When a camera drone of 1.35 kg tips over on stones, the upper edge of its left side plate and the screw heads there get scraped. A replaceable guard should take the wear.

1. The plate is 2 mm thick and upright; its outer face looks to the left, as seen from in front of the drone. Datum: the front screw, with x running rearward and height upward.
2. Three M2.5 screws at x = 0, 10 and 39.5, all at height 0, hold plate and guard to posts behind. Their button heads are 4.7 mm across and 1.4 high.
3. The plate's top edge is at height 4.2 from x = -11 to 47. It rises to 5.7 at x = -16, and to 7.2 from x = 52 rearward.
4. Wet, outdoors.
5. 300 a year, plus spares.

At this volume a mould is not worth its cost for a wearing part, so it is printed solid in PETG. PETG is stiff: it wears in the plate's stead but softens a blow little.

The guard lies 1.6 mm thick over the plate's outer face. A rebate with the plate's own outline lets it reach 2 mm inward over the top edge, so the edge is capped. It stands about 1.7 mm above the edge in the middle, and more at both ends.

Between the second and third screws an oval bumper rises 1.6 mm from the face. That is 0.2 mm more than the heads beside it, which alone would shield them only from flat ground that meets the guard squarely. On stones all three heads, 1.4 mm proud of the face, would still get scraped. So each head sits in a printed collar, 2 mm high, 5.2 mm inside and 6.8 mm outside, whose rim stands 0.6 mm above the head. A stone rounded to a radius of 6 mm or more cannot dip that far into the collar; a sharper corner still can. The collars stand 0.4 mm above the bumper, so on flat ground they wear first. The guard is printed bumper up, with support only under the rebate.

CAD program (build123d, mm):

```python
"""Left guard."""

from build123d import *

M25_CLEAR = 2.7
SIDE_T = 2
GUARD_T = 1.6
SIDE_OUTLINE = [(-119.5, 8.5, 1.5), (-119.5, 18, 3), (-115, 26, 3), (-105, 32, 2), (-100, 30.5, 3), (-42, 30.5, 5), (-37, 33.5, 2), (-23, 33.5, 2.5),
                (-23, 14.5, 2.5), (-52, 14.5, 3), (-58, 9.5, 3), (-80, 8.5, 3), (-85, 4, 2), (-102, 4, 5)]
GUARD_OUTLINE = [(-104, 33.5, 1), (-98, 34.5, 2), (-91, 32.2, 5), (-48, 32.2, 5), (-43, 35.5, 2), (-33.5, 35.5, 0.6), (-47, 22.5, 3), (-70, 22, 30), (-92, 23, 3)]
GUARD_SWELL = (-64, 26.5, 24, 7, 1.6)  # middle, length, height and rise of the bumper between the screws
CROSS_POSTS = [(-89, 26.3), (-79, 26.3), (-49.5, 26.3)]
HEAD_COLLAR_D, HEAD_COLLAR_BORE, HEAD_COLLAR_H = 6.8, 5.2, 2  # round each screw head of 4.7 x 1.4, to keep stones off it


def rounded(corners, within=None, outside=None):
    """A polygon through (x, y, corner radius), trimmed to or by other sketches."""
    with BuildSketch() as sketch:
        with BuildLine():
            Polyline([c[:2] for c in corners], close=True)
        make_face()
        if within:
            add(within, mode=Mode.INTERSECT)
        if outside:
            add(outside, mode=Mode.SUBTRACT)
        for x, y, radius in corners:
            if radius:
                fillet(sketch.vertices().sort_by_distance((x, y, 0))[0], radius)
    return sketch.sketch


def make_right_guard():
    """Drawn flat: x runs rearward and y upward, with the front screw at (-89, 26.3); z = 0 on the plate's inner face. The left guard is its mirror image."""
    y, h, length, height, rise = GUARD_SWELL
    with BuildPart() as guard:
        extrude(rounded(GUARD_OUTLINE), SIDE_T + GUARD_T, dir=(0, 0, 1))
        for lift, taper in ((0, 0), (rise, 1)):
            with BuildSketch(Plane.XY.offset(SIDE_T + GUARD_T + lift)), Locations((y, h)):
                Ellipse(length / 2 - 3 * rise * taper, height / 2 - rise * taper)
        loft()
        with Locations([(x, y, SIDE_T + GUARD_T) for x, y in CROSS_POSTS]):
            Cylinder(HEAD_COLLAR_D / 2, HEAD_COLLAR_H, align=(Align.CENTER, Align.CENTER, Align.MIN))
            Cylinder(HEAD_COLLAR_BORE / 2, HEAD_COLLAR_H, align=(Align.CENTER, Align.CENTER, Align.MIN), mode=Mode.SUBTRACT)  # also trims the bumper's tip
        extrude(rounded(SIDE_OUTLINE), SIDE_T, dir=(0, 0, 1), mode=Mode.SUBTRACT)
        with Locations(*CROSS_POSTS):
            Hole(M25_CLEAR / 2)
    return guard.part


right = make_right_guard()
with BuildPart() as guard:
    add(right)
    mirror(about=Plane.XY, mode=Mode.REPLACE)

result = guard.part
```
